- Absorbs engine noise on the inside of the canopy post that carries a generator set's emergency stop button.
- Datum: the post's lower edge, on its centre line, inside the skin.
- The post is a shallow steel channel. Welded brackets for the door latches leave 201 free between them, centred.
- M8 bolts stand on the post's bottom flange, 18 behind the skin. Bolt and spanner need the first 60 of height.
- The lowest nuts of the stop button's housing reach down to height 592, and its cable's clip to 610.
- Warm, dry air; steady vibration.
- 400 a year.

The stop button takes up the top of this post, so the lining covers only what lies below it. It runs from height 65 to 585. The bottom stays bare because foam there would cover the M8 bolts, which stand only 18 behind the skin. The top edge ends 7 under the button's nuts, so they can be tightened with the lining in place.

The piece is a plain block, 178 x 520 x 20. It leaves almost 12 beside each latch bracket, enough to place it by hand without trimming.

It is self-adhesive acoustic foam, cut to length with a band knife from strip. The foam must be a flame-retardant grade, because it shares the canopy with a hot engine, fuel hoses and the tank. With square ends and no holes it needs no tool of its own, and the adhesive saves studs or clips on the painted skin.

The model, in CadQuery:

```python
"""Short lining. Below the stop button.

The origin is the middle of the glued face, 325 above the post's lower edge; y points up the post and z into the canopy.
"""

import cadquery as cq

FOAM = 20
NARROW_W = 248

SHORT_LINING_H = 520
LINING_FROM = 45  # the strip is the one that lines the 248 wide wall panel, where it starts this far from the door opening
width = NARROW_W - LINING_FROM - 25
height = SHORT_LINING_H
t = FOAM

result = cq.Workplane("XY").box(width, height, t, centered=(True, True, False))
```
